The dust bin of a cleaning robot holds its own fan and slides out for emptying. This piece, fixed under the robot's top, feeds the fan through a stud on the bin.

- Datum: a pilot hole of 1.7 mm in a flat pad that faces down. The pad reaches 4.5 mm forward of the hole. A rib 0.8 mm deep stands 3.1 mm behind it.
- With the bin home, the stud's centre is 25.3 mm forward of the hole and its top 2.5 mm below the pad. The lid round it is 2.7 mm below.
- Stud and lid arrive from the rear, under the hole, and leave the same way. Nothing may catch.
- Current is up to 1.6 A. Contact force is at least 1.5 N.
- A lead is soldered on.
- Yearly need: 100,000.

The stud passes under the fixing, so the whole stack there must stay within 2.5 mm. A 2.2 mm screw's head takes 1.8 mm, which leaves room for a 0.4 mm strip and 0.3 mm of air.

Phosphor bronze is springy, conducts and solders well. The strip is 5 mm wide and is stamped and bent with 1 mm inside radii. Its root ends 0.1 mm before the rib, so it can't turn on its one screw.

The 22 mm leg slopes down at 6.5 degrees, close to its fitted position; it is formed 5 degrees steeper. The stud then lifts it by 2.2 mm. With a stiffness of 3EI/L³ = 0.84 N/mm that gives 1.8 N, and 1.8 x 22 / 0.133 = 300 MPa at the root, which hard bronze bears. The leg is a ramp for the arriving bin, and the last 3 mm turn up so that nothing catches on the way out.

The part in CadQuery (millimetres):

```python
"""Fan contact."""

from math import cos, radians, sin
import cadquery as cq


def polar(r, angle, centre=(0, 0)):
    return (centre[0] + r * cos(radians(angle)), centre[1] + r * sin(radians(angle)))


SMALL_CLEAR = 2.5
WIPER_T = 0.4

WIPER_W = 5
WIPER_BEND = 1
WIPER_LEGS = ((6.5, 0), (22, -6.5), (3, 30))


def wiper_side(shift):
    """Corners of a line parallel to the leaf's middle line, shifted upward."""
    points, headings = [(-3, -WIPER_T / 2)], [0]
    for length, turn in WIPER_LEGS:
        headings.append(headings[-1] + turn)
        points.append(polar(length, headings[-1], points[-1]))
    headings.append(headings[-1])
    return [
        polar(shift / cos(radians((b - a) / 2)), (a + b) / 2 + 90, point)
        for point, a, b in zip(points, headings, headings[1:])
    ]


def make_wiper():
    """A contact leaf along x; the root's upper face is z = 0."""
    upper = wiper_side(WIPER_T / 2)
    lower = wiper_side(-WIPER_T / 2)
    leaf = (
        cq.Workplane("XZ")
        .polyline(upper + lower[::-1])
        .close()
        .extrude(WIPER_W / 2, both=True)
    )

    # the first bend turns down, the second up
    for (x, z), radius in (
        (upper[1], WIPER_BEND + WIPER_T),
        (lower[1], WIPER_BEND),
        (upper[2], WIPER_BEND),
        (lower[2], WIPER_BEND + WIPER_T),
    ):
        leaf = leaf.edges("|Y").edges(cq.NearestToPointSelector((x, 0, z))).fillet(radius)

    hole = cq.Workplane("XY", origin=(0, 0, -1)).circle(SMALL_CLEAR / 2).extrude(2)
    return leaf.cut(hole)


result = make_wiper()
```
